This is the lower chassis of a robotic mower; everything hangs on it. Datum: ground under the rear axle, x to the tail, z up, mm.
- Drives: ⌀42 gearboxes on z105; ⌀47 spigots enter at y±123, screws on R35 at 45°; clamp screws at (±29,±78), z105.
- Casters: ⌀16×5 bearings at (−326,±66), undersides z89 and z107.
- Cutter: ⌀70 cup at (−185,0), drafted to ⌀71.4 at the floor when lowest, shield rising to z84; ⌀8 rods at (−239,±26) from z88.5, ears stopping at z95; screw foot ⌀12.6 at (−239,0), z93.
- Deck feet: (−147,±26), (−218,±47), z134.
- Main board holes: x−93 and x43, y0 and y±58, z134.
- Charging socket: ⌀28 spigot at x−363, z114; screws at y±22, z101.
- Lid groove: 4.4 wide, x−352 to x82, y±112, narrowing to ±90 at the nose, z140.
- Lid screws: (−362,±50), (−322,±110), (−215,±122), (−135,±122), (−55,±122), (52,±122), (92,±45), z140.
- Well seal: grips 2.2 walls of tub and lid, 4 apart about z140, on x−258 to x−134, y±66; the blade motor's ⌀5 lead passes it at (−134,42), z129.
- Shell posts: ⌀6.8 bores at (−262,±136), z127.
- Handle: x28 and x66, y±58, z68, pulls 150 N.
- Wheel torque: 4.5 N m each.
- Wet, shaded. 30,000 a year.

So many seats in fixed relation, 30,000 times a year, call for one injection moulding. It is shaded, so ABS will do, with 3 mm walls drafted 1.5°.

The floor has two levels. In front it lies at 90 mm, 6 mm above the raised shield. Behind it drops to 68 mm, because the gearboxes reach down to 84 mm and would not fit over the front floor.

Only three openings face sideways: two drive collars and the socket's collar. Each takes one slide, and each has an O-ring seat at its mouth. All else draws along z.

A wall, 2.2 mm thick at its top, rings the cutter, so water that enters round the cup stays in a well with its own drain holes. The cup passes through a 76 mm hole, which leaves 2 to 3 mm all round for a wiper.

Tall screw posts are cored from below to avoid sink marks. Ribs with a round cut cradle the gearboxes, and others stay the caster bosses. The rim ends in a tongue 3.5 mm high that enters the lid's groove.

CAD program (FreeCAD, mm):

```python
"""Tub."""

import FreeCAD as App
import Part
from FreeCAD import Vector
from math import atan2, cos, degrees, hypot, radians, sin, tan


def mirrored(places):
    """Places (x, y, ...) on both sides of the mower."""
    return [(x, side * y, *rest) for x, y, *rest in places for side in (-1, 1)]


def around(radius, *angles):
    return [(radius * cos(radians(a)), radius * sin(radians(a))) for a in angles]


WALL, DRAFT = 3, 1
CORNER_R, BOSS_R, ROOT_R = 1.5, 1, 0.8  # in the inside corners of mouldings: between walls, and at the roots of bosses and of ribs
BOSS = 8.5
PILOT = 3.1
SMALL_BOSS = 6.5
SMALL_PILOT = 2.3
WHEEL_R = 105
CUTTER_X = -185
CUT_LOW = 20
CASTERS = mirrored([(-326, 66)])
POSTS = mirrored([(-262, 136, 127), (48, 80, 183)])  # feet of the rubber posts that carry the shell


def outline(corners, grow=0.0, z=0.0):
    """A closed outline through corners (x, y, radius) that run anticlockwise, grown outward by grow."""
    points, arcs = [Vector(x, y, z) for x, y, _ in corners], []
    for i, (point, (_, _, radius)) in enumerate(zip(points, corners)):
        a, b = (point - points[i - 1]).normalize(), (points[(i + 1) % len(points)] - point).normalize()
        turn = atan2(a.cross(b).z, a.dot(b))
        corner = point + Vector(a.y + b.y, -a.x - b.x, 0) * (grow / (1 + a.dot(b)))
        r = max(radius + (grow if turn > 0 else -grow), 0.4)
        leg = r * tan(abs(turn) / 2)
        arcs.append((corner - a * leg, corner + (b - a).normalize() * (r / cos(turn / 2) - r), corner + b * leg))
    edges = []
    for before, arc in zip(arcs[-1:] + arcs, arcs):
        edges += [Part.LineSegment(before[2], arc[0]).toShape(), Part.Arc(*arc).toShape()]
    return Part.Wire(edges)


def oblong(x0, x1, half, radius, y=0.0):
    return [(x0, y - half, radius), (x1, y - half, radius), (x1, y + half, radius), (x0, y + half, radius)]


def facing(x, y, dx, dy):
    """A placement at (x, y) whose x axis points along (dx, dy)."""
    return App.Placement(Vector(x, y, 0), App.Rotation(Vector(0, 0, 1), degrees(atan2(dy, dx))))


def tapered(corners, *levels, on=None):
    """A drafted block: the outline at each level (z, grow)."""
    solid = Part.makeLoft([outline(corners, grow, z) for z, grow in levels], True, True)
    if on:
        solid.Placement = on
    return solid


def turned(profile, at=(0, 0, 0), axis=(0, 0, 1)):
    """A body of revolution from points (r, z)."""
    at, axis = Vector(*at), Vector(*axis)
    out = Vector(1, 0, 0) if axis.z else Vector(0, 0, axis.x + axis.y)
    face = Part.Face(Part.makePolygon([at + out * r + axis * z for r, z in profile + profile[:1]]))
    return face.revolve(at, axis, 360)


def post(x, y, root, tip, d, draft=DRAFT):
    """A drafted boss or core along z that is d across at its tip."""
    return turned([(0, root), (d / 2 + abs(tip - root) * tan(radians(draft)), root), (d / 2, tip), (0, tip)], (x, y, 0))


def pin(x, y, z0, z1, d):
    return post(x, y, z0, z1, d, 0)


def rib(a, b, root, tip, width=1.6):
    """A drafted rib along z between two points (x, y)."""
    dx, dy = b[0] - a[0], b[1] - a[1]
    return tapered(oblong(0, hypot(dx, dy), width / 2, 0.5), (root, abs(tip - root) * tan(radians(0.6))), (tip, 0), on=facing(*a, dx, dy))


def crested(solid, radius=0.4, end=-1):
    """A rib or core with its top edges rounded, or with end = 0 its lowest."""
    return solid.makeFillet(radius, sorted(solid.Faces, key=lambda face: face.CenterOfMass.z)[end].Edges)


def sharp_edges(part, inside=True):
    """The sharp inside edges of a part, or its sharp outside ones."""
    sides = {}
    for face in part.Faces:
        surface = face.Surface
        for edge in face.Edges:
            if edge.Degenerated:
                continue
            middle = edge.getParameterByLength(edge.Length / 2)
            normal = face.normalAt(*surface.parameter(edge.valueAt(middle)))
            sides.setdefault(edge.hashCode(), []).append((edge, middle, normal))
    sharp = []
    for found in sides.values():
        edge, middle, a = found[0]
        b = found[-1][2]
        along = edge.tangentAt(middle) * (-1 if edge.Orientation == "Reversed" else 1)
        if a.dot(b) < cos(radians(50)) and (a.cross(b).dot(along) < 0) == inside:
            sharp.append(edge)
    return sharp


def level(edges, *heights):
    """Those of the edges that lie flat at one of the heights."""
    def lies_at(edge, z):
        first, last = edge.ParameterRange
        return all(abs(edge.valueAt(first + t * (last - first)).z - z) < 0.01 for t in (0, 0.4, 1))
    return [edge for edge in edges if any(lies_at(edge, z) for z in heights)]


RIM = [(-352, -90, 20), (-285, -112, 60), (82, -112, 22), (82, 112, 22), (-285, 112, 60), (-352, 90, 20)]  # middle of the tub's wall at its top
RIM_Z = 140
TONGUE = 3.5
FRONT_FLOOR_Z, REAR_FLOOR_Z, FLOOR_STEP_X, TUB_DRAFT = 90, 68, -84, 1.5
EAR_OUT = 10
RIM_SCREWS = mirrored([(-352 - EAR_OUT, 50), (-322, 110), (-215, 112 + EAR_OUT), (-135, 112 + EAR_OUT), (-55, 112 + EAR_OUT), (52, 112 + EAR_OUT), (82 + EAR_OUT, 45)])
WELL = oblong(CUTTER_X - 73, CUTTER_X + 51, 66, 14)  # middle of the wall round the cutter
WELL_WALL, WELL_GAP, CUP_HOLE = 2.2, 4, 76
WELL_DRAINS = [(CUTTER_X - 63, -54), (CUTTER_X + 41, -54)]
CABLE_NOTCH_Y, CABLE_NOTCH_Z, CABLE_NOTCH = 42, 129, 12
SCREW_OFFSET = 54  # lift screw ahead of the spindle
RODS = mirrored([(-SCREW_OFFSET, 26)])  # from the spindle; in line with the lift screw, so that their friction cannot cock the slide
ROD_D = 8
ROD_Z = 88.5
ROD_FLOATS = (0, 0.4)  # the second rod finds its own distance from the first
DECK_LEGS = mirrored([(38, 26), (-33, 47)])
DECK_LEG_Z = 134
EAR_Z = (75, 107)
GEARBOX_FACE_Y, GEARBOX_D, COLLAR_Y, SPIGOT_D = 112, 42, 123, 47
MOUNT_SCREWS = around(35, 45, 135, 225, 315)
CRADLE_Y = 78
CLAMP_SCREW_X = 29
MAIN_BOARD_AT = (-25, 0, 134)
MAIN_BOARD_HOLES = [(x, y) for x in (-68, 68) for y in (-58, 0, 58)]
CASTER_BEARING_Z, CASTER_BEARING, CASTER_BOSS = (89, 107), (8, 16, 5), 21  # 688
BOND_GAP = 0.05  # round a bearing that is bonded in its moulded seat
SOCKET_Z, SOCKET_BACK_X, SOCKET_SPIGOT, SOCKET_SCREWS = 114, -363, 28, [(-22, -13), (22, -13)]
CLIPS = mirrored([(-280, 90), (-200, 92), (-125, 92)])
POST_PEG = 7
POST_FLOOR = 2.6
POST_CUP = 30
HANDLE_SCREWS = mirrored([(28, 58), (66, 58)])


def tub_block(inside=0.0):
    """The tub's outer form, or its room."""
    floor, grow = REAR_FLOOR_Z + inside, WALL / 2 - inside
    top = (RIM_Z + TONGUE + inside, grow + (-0.1 if not inside else 0.15))
    step = [(-420, 40), (-420, FRONT_FLOOR_Z + inside), (FLOOR_STEP_X + inside * 0.6, FRONT_FLOOR_Z + inside), (FLOOR_STEP_X + 27 + inside * 1.7, 40)]
    block = tapered(RIM, (floor, grow - (RIM_Z - floor) * tan(radians(TUB_DRAFT))), (RIM_Z, grow), top)
    block = block.cut(Part.Face(Part.makePolygon([Vector(x, -150, z) for x, z in step + step[:1]])).extrude(Vector(0, 300, 0)))
    block = block.makeFillet(2 * WALL + inside, sharp_edges(block))
    step_edge = min(level(sharp_edges(block, False), floor), key=lambda edge: edge.CenterOfMass.x)
    block = block.makeFillet(3 * WALL - inside, [step_edge])
    block = block.makeFillet(CORNER_R + WALL - inside, [edge for edge in sharp_edges(block, False) if edge.CenterOfMass.z < RIM_Z])
    return block.Solids[0]


def cored_post(x, y, floor, top, d, pilot, depth):
    """A tall screw post on the tub's floor, and the cores that hollow it from below and from above."""
    return post(x, y, floor + 1, top, d), [crested(post(x, y, floor - 1, top - depth - 2.5, d - 4.2), ROOT_R), pin(x, y, top - depth, top + 1, pilot)]


def rod_seat(x, y, mouth, floor, sideways):
    """The blind seat of a guide rod, drawn out along y by sideways."""
    r = ROD_D / 2 + 0.07
    return tapered(oblong(x - r, x + r, r + sideways, r - 0.05, y), (floor, 0), (mouth, abs(mouth - floor) / 100)) if sideways else post(x, y, mouth, floor, 2 * r, 0.6)


def rim_ear(x, y, z0, z1, grow0, grow1):
    """A lug from a rim screw to the wall."""
    inward = (1, 0) if x < -350 else (-1, 0) if x > 85 else (0.31, -0.95 * y / abs(y)) if x < -300 else (0, -y / abs(y))
    return tapered(oblong(-5.5, EAR_OUT - 3, 5.5, 1)[1:3] + [(-5.5, 5.5, 5.2), (-5.5, -5.5, 5.2)], (z0, grow0), (z1, grow1), on=facing(x, y, *inward))


def side_cores():
    """Bores, O-ring seats and screw holes in the tub's collars."""
    def bore(d, face, seal):
        return [(0, face - 16), (d / 2 + 0.1, face - 16), (d / 2 + 0.25, face - 2.8), (seal, face - 2.8), (seal, face - 0.4), (seal + 0.4, face), (0, face)]
    cores = [turned(bore(SOCKET_SPIGOT, 0, SOCKET_SPIGOT / 2 + 1.6), (SOCKET_BACK_X, 0, SOCKET_Z), (-1, 0, 0))]
    cores += [turned([(0, -9), (SMALL_PILOT / 2, -9), (SMALL_PILOT / 2, 0), (0, 0)], (SOCKET_BACK_X, y, SOCKET_Z + z), (-1, 0, 0)) for y, z in SOCKET_SCREWS]
    for side in (-1, 1):
        cores.append(turned(bore(SPIGOT_D, COLLAR_Y, SPIGOT_D / 2 + 1.6), (0, 0, WHEEL_R), (0, side, 0)))
        cores += [turned([(0, COLLAR_Y - 10.8), (PILOT / 2, COLLAR_Y - 10.8), (PILOT / 2, COLLAR_Y), (0, COLLAR_Y)], (x, 0, WHEEL_R + z), (0, side, 0)) for x, z in MOUNT_SCREWS]
    return cores


floor = FRONT_FLOOR_Z + WALL
posts = [cored_post(CUTTER_X + x, y, FRONT_FLOOR_Z, DECK_LEG_Z, BOSS + 0.5, PILOT, 11.5) for x, y in DECK_LEGS]
posts += [cored_post(MAIN_BOARD_AT[0] + x, y, FRONT_FLOOR_Z if x < 0 else REAR_FLOOR_Z, MAIN_BOARD_AT[2], BOSS, SMALL_PILOT, 9) for x, y in MAIN_BOARD_HOLES]
posts += [cored_post(x, y, REAR_FLOOR_Z, WHEEL_R, BOSS + 0.5, PILOT, 11.5) for x, y in mirrored([(-CLAMP_SCREW_X, CRADLE_Y), (CLAMP_SCREW_X, CRADLE_Y)])]

tub = tub_block().fuse(tapered(RIM, (RIM_Z - WALL, 4.5), (RIM_Z, 4.6)))
tub = tub.makeFillet(CORNER_R, level(sharp_edges(tub), RIM_Z - WALL))
for side in (-1, 1):  # collars and screw bosses for the wheel drives
    tub = tub.fuse(turned([(0, GEARBOX_FACE_Y - 2), (27.9, GEARBOX_FACE_Y - 2), (27.5, COLLAR_Y), (0, COLLAR_Y)], (0, 0, WHEEL_R), (0, side, 0)))
    tub = tub.fuse([turned([(0, GEARBOX_FACE_Y - 2), (BOSS / 2 + 0.25, GEARBOX_FACE_Y - 2), (BOSS / 2, COLLAR_Y), (0, COLLAR_Y)], (x, 0, WHEEL_R + z), (0, side, 0)) for x, z in MOUNT_SCREWS])
for y, z, r in ((0, 0, 18), *((y, z, SMALL_BOSS / 2) for y, z in SOCKET_SCREWS)):  # the same for the charging socket
    tub = tub.fuse(turned([(0, 0), (r, 0), (r + 0.25, 12), (0, 12)], (SOCKET_BACK_X, y, SOCKET_Z + z), (1, 0, 0)))
tub = tub.makeFillet(ROOT_R, [edge for edge in sharp_edges(tub) if not level([edge], RIM_Z)])
tub = tub.fuse([rim_ear(x, y, RIM_Z - WALL, RIM_Z, -0.1, 0) for x, y in RIM_SCREWS]).removeSplitter()
tub = tub.fuse([post(x, y, RIM_Z - 1, RIM_Z - 13, BOSS) for x, y in RIM_SCREWS])
for x, y, z in POSTS[:2]:  # outriggers, each with a drained cup in which a front post can lean
    tub = tub.fuse([tapered(oblong(0, 22, 13, 1), (RIM_Z - WALL, -0.1), (RIM_Z, 0), on=facing(x, y, 0, -y)), post(x, y, RIM_Z, z - WALL, POST_CUP + 5.4)]).removeSplitter()
    tub = tub.fuse([rib((x + dx, y * 0.82), (x + dx, y), RIM_Z - 1, z - 1, 1.8) for dx in (-10, 10)])
    tub = tub.cut(post(x, y, RIM_Z + 1, z, POST_CUP))
    tub = tub.fuse(post(x, y, z - 1, z - 12, BOSS + 0.4))
    tub = tub.makeFillet(CORNER_R, [edge for edge in level(sharp_edges(tub), z, z - WALL) if edge.CenterOfMass.y * y > 0])
    tub = tub.cut(pin(x - POST_CUP / 2 + 2, y, z - 4, z + 2, 3))
    tub = tub.fuse(post(x, y, z - 1, z + POST_FLOOR, POST_PEG))
tub = tub.cut(tub_block(WALL))

# the cutter well, with the seats of guide rods and lift screw
tub = tub.fuse(tapered(WELL, (floor - 1, WELL_WALL / 2 + 0.5), (RIM_Z - WELL_GAP / 2, WELL_WALL / 2)).cut(tapered(WELL, (floor - 2, -WELL_WALL / 2 - 0.5), (RIM_Z, -WELL_WALL / 2))))
tub = tub.makeFillet(CORNER_R, level(sharp_edges(tub), floor))
tub = tub.fuse([*(post(CUTTER_X + x, y, floor - 1, CUT_LOW + EAR_Z[0], 13).fuse(post(CUTTER_X + x, y, floor - 1, ROD_Z - 2.5, 13)) for x, y in RODS), post(CUTTER_X - SCREW_OFFSET, 0, floor - 1, floor + 10, 18),
                *(solid for solid, _ in posts), *(post(x, y, REAR_FLOOR_Z + 1, REAR_FLOOR_Z + 14, BOSS) for x, y in HANDLE_SCREWS),
                *(post(x, y, CASTER_BEARING_Z[0], CASTER_BEARING_Z[1] + CASTER_BEARING[2], CASTER_BOSS) for x, y in CASTERS)])
tub = tub.makeFillet(BOSS_R, level(sharp_edges(tub), floor, REAR_FLOOR_Z + WALL))
tub = tub.makeFillet(ROOT_R, level(sharp_edges(tub), FRONT_FLOOR_Z))

# stays of the casters' bosses, cradles for the gearboxes, floor ribs and cable forks
ribs = [rib((-350.5, y + side * dy), (end, y + side * dy), floor - 1, floor + 11, 2.2) for (_, y), side in zip(CASTERS, (-1, 1)) for dy, end in ((-6, -254.6), (6, -234.5))]
ribs += [rib((-CLAMP_SCREW_X, y), (CLAMP_SCREW_X, y), REAR_FLOOR_Z + 1, WHEEL_R - 1, 2.2) for y in (-CRADLE_Y, CRADLE_Y)]
ribs += [rib((-66, y), (79, y), REAR_FLOOR_Z + 1, REAR_FLOOR_Z + 11) for y in (-34, 34)]
ribs += [rib((x, side * 66), (x, side * 110), floor - 1, floor + 9) for x in (-235, -160) for side in (-1, 1)]
ribs += [rib((-350, y), (CUTTER_X - 73, y), floor - 1, floor + 9) for y in (-40, 40)]
ribs += [rib((x - 3, y + dy), (x + 3, y + dy), floor - 1, floor + 14) for x, y in CLIPS for dy in (-2.8, 2.8)]
tub = tub.fuse([crested(solid) for solid in ribs])
tub = tub.makeFillet(ROOT_R, [edge for edge in sharp_edges(tub) if edge.CenterOfMass.z < WHEEL_R])  # the corners higher up, under the rim, stay sharp
tub = tub.cut([core for _, cores in posts for core in cores])
tub = tub.cut([post(CUTTER_X, 0, FRONT_FLOOR_Z - 1, floor + 1, CUP_HOLE), *(post(x, y, FRONT_FLOOR_Z - 1, floor + 1, 4) for x, y in [*WELL_DRAINS, (CUTTER_X - SCREW_OFFSET, 0)]),
               *(pin(x, y, REAR_FLOOR_Z - 1, REAR_FLOOR_Z + 11.5, PILOT) for x, y in HANDLE_SCREWS)])
tub = tub.cut([rod_seat(CUTTER_X + x, y, floor + 10, ROD_Z, sideways) for (x, y), sideways in zip(RODS, ROD_FLOATS)])
tub = tub.cut(crested(post(CUTTER_X - SCREW_OFFSET, 0, floor + 11, floor, 12.9), ROOT_R, 0))
tub = tub.cut(tapered(oblong(CUTTER_X + 45, CUTTER_X + 57, CABLE_NOTCH / 2, 1, CABLE_NOTCH_Y), (CABLE_NOTCH_Z - CABLE_NOTCH / 2, 0), (RIM_Z, 0.3)))
(low, high), seat, r = CASTER_BEARING_Z, CASTER_BEARING[2], CASTER_BEARING[1] / 2 + BOND_GAP
tub = tub.cut([turned([(0, low - 1), (r + 0.5, low - 1), (r + 0.5, low), (r, low + 0.5), (r, low + seat), (6.9, low + seat), (7.1, high), (r, high), (r, high + seat - 0.5), (r + 0.5, high + seat), (0, high + seat)], (x, y, 0)) for x, y in CASTERS])
tub = tub.cut([pin(x, y, RIM_Z - 14, RIM_Z + 1, PILOT) for x, y in RIM_SCREWS] + [pin(x, y, z - 13, z + 4, PILOT) for x, y, z in POSTS[:2]])
tub = tub.cut(Part.makeCylinder(GEARBOX_D / 2, 2 * CRADLE_Y + 10, Vector(0, -CRADLE_Y - 5, WHEEL_R), Vector(0, 1, 0)))
tub = tub.cut(side_cores())

result = tub
Part.show(result)
```
